- Reduction gear inside a micro servo: takes motion from one gear and passes it on, slower, to another. Both neighbours turn on a parallel axle 4.2 mm away.
- Datum: the fixed nylon boss it rests on, z = 0, 1.8 mm across.
- Turns freely on a 0.8 mm brass shaft.
- Driven by an 11-tooth pinion: module 0.15, 20°, tip 2.1 mm, teeth 0.29 mm thick, z = -0.2 to 0.8. Reduction about 4.1:1. That pinion's own wheel lies just below z = -0.2.
- Drives a 33-tooth wheel: module 0.2, tip 6.83 mm, z = 0.84 to 1.94. Reduction about 3.7:1.
- The output gear's hub sits at z = 2.14 and leans on this gear when a horn is pressed on.
- Case wall at radius 3.55 mm.
- 2.1 N·mm at stall, about 1,430 rpm at full speed, greased. The case is nylon and swells in damp air.
- 200,000 pieces a year.

The ratios give 45 teeth below and 9 above, moulded as one piece so that no joint has to carry the 2.1 N·mm. PA6 fills the 0.32 mm left between the small pinion's roots and the bore, and it swells together with the case, which keeps the mesh.

The wheel is 6.9 mm over its tips, 0.1 mm from the wall, and 0.6 mm thick. At stall its teeth carry 2.1 / 3.375 = 0.62 N. The pinion runs up to 2.10 mm, so it covers the whole driven face and leaves 0.04 mm under the output's hub. A push from above therefore passes straight through this gear into the boss.

The bore is 0.83 mm, for 0.03 mm of play, with a lead-in below. The gate sits in a 0.2 mm deep well in the underside, 1.6 mm off the axis. There its stub clears both the boss and the wheel below.

The part in CadQuery (millimetres):

```python
"""Second gear."""

import cadquery as cq
from math import acos, cos, degrees, hypot, pi, radians, sin, tan

LEAD_IN = 0.08
MOTOR_SPACING, PIN_SPACING = 3.9, 4.2
PINION, WHEEL = 0, 1
# module, teeth, tip diameters, pinion tooth, centres; the pinion's tooth is so thick on its pitch circle
STAGES = [(0.15, (8, 44), (1.66, 6.76), 0.32, MOTOR_SPACING),
          (0.15, (11, 45), (2.1, 6.9), 0.29, PIN_SPACING),
          (0.2, (9, 33), (2.32, 6.83), 0.34, PIN_SPACING),
          (0.25, (8, 25), (2.68, 6.7), 0.46, PIN_SPACING)]
PRESSURE_ANGLE, BACKLASH = 20, 0.02
TIP_ROOM, ROOT_ROUND = 0.25, 0.45  # in modules
END_PLAY = 0.04
BORE_PLAY = 0.03
GEAR1_FACE = 0.6
GEAR2_FACE = 0.6
GEAR3_FACE = 1.1
GEAR1_Z = 0.12
WHEEL_GAP = 0.2
GEAR2_Z = GEAR1_Z + GEAR1_FACE + WHEEL_GAP
GEAR3_Z = GEAR2_Z + GEAR2_FACE + WHEEL_GAP + END_PLAY
OUTPUT_Z = GEAR3_Z + GEAR3_FACE + WHEEL_GAP
WELL_R, WELL_D, WELL_DEPTH = 1.6, 1.0, 0.2  # sinks the gate's stub below a wheel's underside
POT_SHAFT_D = 0.8
TO_MOTOR = 270


def polar(r, angle):
    return r * cos(radians(angle)), r * sin(radians(angle))


def involute(angle):
    return tan(angle) - angle


def teeth_outline(stage, gear, facing):
    """Involute teeth with full round roots. Toward its mate, in the direction that it is facing, a pinion has a tooth and a wheel a gap."""
    module, counts, tip_d, pinion_tooth, centres = stage
    alpha, teeth = radians(PRESSURE_ANGLE), counts[gear]
    base_r = module * teeth / 2 * cos(alpha)
    tip_r = tip_d[gear] / 2
    root_r = centres - tip_d[1 - gear] / 2 - TIP_ROOM * module
    foot_r = max(base_r, root_r + ROOT_ROUND * module)
    step = 360 / teeth
    # half of a tooth on the base circle; the wheel's fills the pinion's gap but for the backlash
    half = pinion_tooth / module / counts[PINION] + involute(alpha)
    if gear == WHEEL:
        working = acos(module * sum(counts) / 2 * cos(alpha) / centres)
        half = (pi - BACKLASH / module - counts[PINION] * half + sum(counts) * involute(working)) / teeth

    arcs = 1 if gear == WHEEL else 2
    first, last = (base_r * tan(acos(base_r / r)) for r in (foot_r, tip_r))
    radii = [hypot(base_r, first + (last - first) * (k / 2 / arcs) ** 0.7) for k in range(2 * arcs + 1)]
    flank = [(r, degrees(half - involute(acos(base_r / r)))) for r in radii]

    start_at = facing + (step / 2 if gear == WHEEL else 0)
    outline = cq.Workplane("XY").moveTo(*polar(foot_r, start_at - flank[0][1]))
    for k in range(teeth):
        at = start_at + step * k
        rising = [polar(r, at - a) for r, a in flank]
        falling = [polar(r, at + a) for r, a in reversed(flank)]
        for i in range(0, 2 * arcs, 2):
            outline = outline.threePointArc(rising[i + 1], rising[i + 2])
        outline = outline.lineTo(*falling[0])
        for i in range(0, 2 * arcs, 2):
            outline = outline.threePointArc(falling[i + 1], falling[i + 2])
        outline = outline.threePointArc(polar(root_r, at + step / 2), polar(foot_r, at + step - flank[0][1]))
    return outline.close()


wheel = teeth_outline(STAGES[1], WHEEL, TO_MOTOR)
face = GEAR2_FACE
pinion = teeth_outline(STAGES[2], PINION, TO_MOTOR)
height = OUTPUT_Z - GEAR2_Z - END_PLAY
bore = POT_SHAFT_D + BORE_PLAY

result = (
    wheel.extrude(face)
    .union(pinion.extrude(height - face).translate((0, 0, face)))
    .cut(cq.Workplane("XY").circle(bore / 2).extrude(height))
    .cut(cq.Solid.makeCone(bore / 2 + LEAD_IN / 2, bore / 2, LEAD_IN))
    .cut(cq.Solid.makeCone(WELL_D / 2, WELL_D / 2 - WELL_DEPTH, WELL_DEPTH, pnt=cq.Vector(WELL_R, 0, 0)))
)
```
